Joins an alumina insulator to a stainless body as part of a vacuum wall. z is measured from the flange's sealing face; air lies towards +z.

- Alumina: 5.9 mm across from z = 14, widening to 7.1 at z = 16.55. It stands in this piece during furnace brazing, and a turn of 0.5 mm filler wire needs a ledge just below the wider part.
- Body: 9 mm bore from z = 13, ending in a lip 10 outside at z = 20, where this piece is welded on.
- A loose insulator ends at z = 13.4 and needs 0.2 mm of end play.
- A live 1.5 mm conductor runs on the axis: 500 V, at least 0.5 mm away.
- From -200 to 450 °C; steel grows about 11.5 millionths per degree more than this joint can.
- 300 a year.

The alumina must not be squeezed or pulled, so the sleeve is Kovar, whose growth is close to alumina's up to the bake temperature. It is turned from bar and annealed, because silver filler can crack stressed Kovar.

The ceramic stands on a floor 0.4 mm thick with a 4.6 mm opening, 1.55 mm from the conductor. A 6.0 mm pocket laps it for 2 mm with a 0.05 mm gap a side. At z = 16 the wall steps out, and that step is the ledge for the filler.

From there a cup of 8.5 mm, again 0.4 mm thick, runs up to an 8.95 mm pilot and a 10 mm rim, 0.5 mm thick, matched to the body's lip for a corner weld. In a bake the steel outgrows the rim by about 0.025 mm a side, and the free cup wall bends so that little of this reaches the braze. Repeated bakes, and the alloy's stability at -200 °C, are still to be tested.

CAD program (build123d, mm):

```python
"""Seal sleeve. A cup that hangs by its rim and flexes in a bake; the ceramic stands square on its ledge."""

from build123d import *

SEAT_PLAY = 0.05
RIM_D = 10
RIM_SEAT_D = 9
RIM_Z = 20
SEAL_SEAT_D = 6
SEAL_WALL = 0.4
SEAL_LAP = 2
CERAMIC_FROM = 14
SLEEVE_FROM, SLEEVE_TO, SLEEVE_BORE_D, PILOT_Z = CERAMIC_FROM - SEAL_WALL, RIM_Z + 0.5, 4.6, RIM_Z - 0.8
LAP_D, CUP_D, CUP_Z = SEAL_SEAT_D + 2 * SEAL_WALL, 8.5, CERAMIC_FROM + SEAL_LAP


def half_section(z, *steps):
    """Half of a stepped round that starts at z; a step is (diameter, the z where it ends)."""
    points = [(0, z)]
    for d, end in steps:
        points += [(d / 2, points[-1][1]), (d / 2, end)]
    return Polygon(*points, (0, points[-1][1]), align=None)


with BuildPart() as p:
    with BuildSketch(Plane.XZ):
        half_section(SLEEVE_FROM, (LAP_D, CUP_Z - SEAL_WALL), (CUP_D, PILOT_Z), (RIM_SEAT_D - SEAT_PLAY, RIM_Z),
                     (RIM_D, SLEEVE_TO))
    revolve()
    with BuildSketch(Plane.XZ):
        half_section(SLEEVE_FROM, (SLEEVE_BORE_D, CERAMIC_FROM), (SEAL_SEAT_D, CUP_Z),
                     (CUP_D - 2 * SEAL_WALL, SLEEVE_TO))
    revolve(mode=Mode.SUBTRACT)

result = p.part
```
